- Two equal leaves, face to face, form one finger of a small robot claw. The same leaf, turned over, must serve the opposite finger.
- Datum: the M3 pin of the guiding link; x outward, y toward the tip.
- The crank's M3 pin is at (9, -20.5). Fully open, it comes within 4.6 mm of the claw frame's edge.
- At closing, the claw's middle plane is 8.5 mm inward of the datum and the finger leans 2 degrees inward. The tips should meet there.
- The finger reaches at least 30 mm beyond the datum and grips smooth blocks.
- Thrust washers, 7 mm across, bear on the finger at both pins. Between them two leaves have 5.2 mm.
- Worst pad force at stall: 73 N on a finger, half on each leaf.
- 20,000 a year.

Two leaves in 5.2 mm means 2.5 mm sheet and 0.2 mm of play. The leaf is blanked from 5052 strip with its gripping teeth. A flat piece can be turned over, so one die makes both fingers.

The pad lies 7.3 mm inward and runs from 24 to 33 mm. At 2 degrees of lean its tip is 7.3 + 33 × sin 2° = 8.5 mm in, just on the middle plane. Five notches, 0.4 mm deep at 1.5 mm pitch, roughen it.

The shank is 5.5 mm wide. Half of 73 N at the very tip, on a lever of 27 mm down to the thicker knuckle, gives about 78 MPa, well under half of yield.

The heel's radius is 4.5 mm: it carries the 7 mm washer and clears the frame by 0.1 mm. The knuckle has 4.6 mm, set slightly off the pin. Both pin holes are 3.1 mm; a third, near the tip at (-3, 27.5), takes a screw that clamps the leaves together.

CAD program (OpenSCAD, mm):

```openscad
// Finger leaf. A leaf of the right finger about its link pin; turned over, it serves the left one.

$fn = 96;

M3_CLOSE = 3.1;  // a hole in which the screw is a pivot or locates a part
CORNER_R = 2;
CLAW_T = 2.5;
MODULE = 1.5;
GEAR_TEETH = 18;
GEAR_X = MODULE * GEAR_TEETH / 2;
LINK_X = 5;
LINK_Y = 20;
HEEL_R = 4.5;
KNUCKLE_R = 4.6;
KNUCKLE_AT = [-0.5, 1];
SHANK_W = 5.5;
SHANK_OUT = 3.5;
PAD_X = 7.3;
PAD_FROM = 24;
FINGER_L = 33;
TIP_HOLE = [3, 27.5];
TIP_SLOPE = [4.5, 3];
TIP_R = 4;
SERRATIONS = 5;
SERRATION_PITCH = 1.5;
SERRATION_DEPTH = 0.4;
TOE_IN = 0.5;  // the heel's pin lies so far outside and below a true parallelogram's: the fingers toe in as they close, against the pivots' play

HEEL = [GEAR_X - LINK_X + TOE_IN, -LINK_Y - TOE_IN];  // the crank's pin from the link's pin: a near-parallelogram
TIP_SCREW = [-TIP_HOLE[0], TIP_HOLE[1]];

inner = SHANK_OUT - SHANK_W;
ramp = PAD_X + SHANK_OUT - SHANK_W;
eps = 0.01;

// The outer side and the sloped tip, with its two corners rounded; open towards the pad and the heel
module back() {
    far = 2 * TIP_R;
    offset(r = TIP_R) offset(delta = -TIP_R)
        polygon([
            [SHANK_OUT, -far],
            [SHANK_OUT, FINGER_L - TIP_SLOPE[1]],
            [SHANK_OUT - TIP_SLOPE[0], FINGER_L],
            [-PAD_X - far, FINGER_L],
            [-PAD_X - far, -far]
        ]);
}

// The pad, its ramp and the shank's inner side; open towards the back and the tip
module front() {
    offset(r = -CORNER_R) offset(delta = CORNER_R)
        polygon([
            [SHANK_OUT + 1, 0],
            [SHANK_OUT + 1, FINGER_L + 1],
            [-PAD_X, FINGER_L + 1],
            [-PAD_X, PAD_FROM],
            [inner, PAD_FROM - ramp],
            [inner, 0]
        ]);
}

module serrations() {
    for (i = [0 : SERRATIONS - 1])
        translate([-PAD_X, (PAD_FROM + FINGER_L) / 2 + (i - (SERRATIONS - 1) / 2) * SERRATION_PITCH])
            circle(SERRATION_DEPTH, $fn = 4);
}

module outline() {
    difference() {
        union() {
            intersection() {
                back();
                front();
            }
            hull() {
                circle(HEEL_R);
                translate(HEEL) circle(HEEL_R);
            }
            translate(KNUCKLE_AT) circle(KNUCKLE_R);
        }
        serrations();
    }
}

module leaf() {
    difference() {
        linear_extrude(CLAW_T) outline();
        for (p = [[0, 0], HEEL, TIP_SCREW])
            translate([p[0], p[1], -eps])
                cylinder(d = M3_CLOSE, h = CLAW_T + 2 * eps);
    }
}

leaf();
```
